- Drives a drone's propeller shaft from a small motor, at up to 7,900 rpm and 10 mN·m.
- Datum: shaft axis, z = 0 on the shaft's head, z upwards.
- Pinion: 11 teeth, module 0.3, 20°, profile shift +0.3, from z = 0 to 3.6, centres 11.25 mm away. The centres may be 0.1 mm out either way. The pinion and the frame that sets the centres are nylon, and swell with damp.
- Shaft: knurled seat 2.02 mm across and 4.2 mm long, above a head 3.4 mm across.
- A thrust washer, 5 mm across, lies on the wheel at z = 4.2; up to 0.8 N of lift passes through the wheel to it.
- Room for the rim: a cover's hook below reaches z = 0.25, the motor's sleeve above starts at z = 3.6, and fixed posts start 10.6 mm from the axis. The shaft floats 0.25 mm up and 0.3 mm down.
- Light grease, with air passing through to a vented cover.
- 300,000 a year.

Centres and module fix the tooth count: 2 × 11.25 / 0.3 − 11 = 64. A profile shift of −0.3 matches the pinion's +0.3 and keeps the centres at 11.25 mm. The teeth are thinned for 0.075 mm of backlash in the pair, so they still run when the centres come out close.

Tooth load is only 10 mN·m / 9.6 mm = 1.0 N, so a 2 mm face in moulded acetal is enough, and it slides well with little grease. The rim lies from z = 1 to 3, which leaves 0.75 mm over the hook and 0.6 mm under the sleeve, more than the shaft's float, and the wider pinion covers it on both sides.

The hub runs the full 4.2 mm, so lift goes straight from head to washer. Its 1.99 mm bore presses onto the knurl and has a lead-in at the foot. The foot is 5.8 mm across, wider than the shaft's head, which leaves room for the gate. The web is 1 mm thick, with six 3.2 mm holes that let air through.

The model, in CadQuery:

```python
"""Gear wheel. Origin at the hub's face on the shaft's head."""

import math
import cadquery as cq

DRAFT = 1.0
MODULE = 0.3
WHEEL_TEETH = 64
PRESSURE_ANGLE, PROFILE_SHIFT = 20, 0.3
BACKLASH, TIP_CLEARANCE = 0.075, 0.105  # the teeth run free with the centres 0.1 too close, and stay in mesh with them 0.1 too far and the nylon swollen
PRESS = 0.03  # interference of the bore on the shaft's knurl
WHEEL_W = 2
WHEEL_STEP = 1
WHEEL_RIM_R = 8
WHEEL_HUB_D = 4.8
WHEEL_HUB_H = 4.2
WHEEL_FOOT_D = 5.8  # wider than the shaft's head, to leave room for the gate
SHAFT_SEAT_D = 2.02


def tan(degrees):
    return math.tan(math.radians(degrees))


def polar(r, degrees):
    return r * math.cos(math.radians(degrees)), r * math.sin(math.radians(degrees))


def post(d, z0, z1, draft=DRAFT):
    """A drafted boss or core pin, d across at its free end z1, growing towards its root z0."""
    high = abs(z1 - z0)
    direction = cq.Vector(0, 0, 1 if z1 > z0 else -1)
    return cq.Workplane(obj=cq.Solid.makeCone(d / 2 + high * tan(draft), d / 2, high, cq.Vector(0, 0, z0), direction))


def gear_outline(teeth, shift):
    """Involute teeth, one of them on +x."""
    pitch = MODULE * teeth / 2
    base, tip, root = pitch * math.cos(math.radians(PRESSURE_ANGLE)), pitch + MODULE * (1 + shift), pitch - MODULE * (1 - shift) - TIP_CLEARANCE
    thick = MODULE * (math.pi / 2 + 2 * shift * tan(PRESSURE_ANGLE)) - BACKLASH / 2

    def half_angle(r):
        a, a0 = math.acos(min(base / r, 1)), math.radians(PRESSURE_ANGLE)
        return math.degrees(thick / (2 * pitch) + math.tan(a0) - a0 - math.tan(a) + a)

    middle = (root + tip) / 2
    outline = cq.Workplane("XY").moveTo(*polar(root, -half_angle(root)))
    for k in range(teeth):
        angle = 360 * k / teeth
        if k > 0:
            outline = outline.lineTo(*polar(root, angle - half_angle(root)))
        outline = (
            outline
            .threePointArc(polar(middle, angle - half_angle(middle)), polar(tip, angle - half_angle(tip)))
            .lineTo(*polar(tip, angle + half_angle(tip)))
            .threePointArc(polar(middle, angle + half_angle(middle)), polar(root, angle + half_angle(root)))
        )
    return outline.close()


low, high = WHEEL_STEP, WHEEL_STEP + WHEEL_W
middle = (low + high) / 2
wheel = (
    gear_outline(WHEEL_TEETH, -PROFILE_SHIFT)
    .extrude(WHEEL_W)
    .translate((0, 0, low))
    .cut(post(2 * WHEEL_RIM_R, low, low + 0.5, draft=10))
    .cut(post(2 * WHEEL_RIM_R, high, high - 0.5, draft=10))
    .union(post(WHEEL_HUB_D, middle, WHEEL_HUB_H))
    .union(post(WHEEL_FOOT_D, middle, 0))
)
wheel = wheel.faces(">Z").workplane().polarArray(5.2, 0, 360, 6).hole(2 * 1.6)
wheel = wheel.faces(">Z").workplane().hole(SHAFT_SEAT_D - PRESS)
wheel = wheel.cut(post(SHAFT_SEAT_D - PRESS, 0, 0.4, draft=35))

result = wheel
```
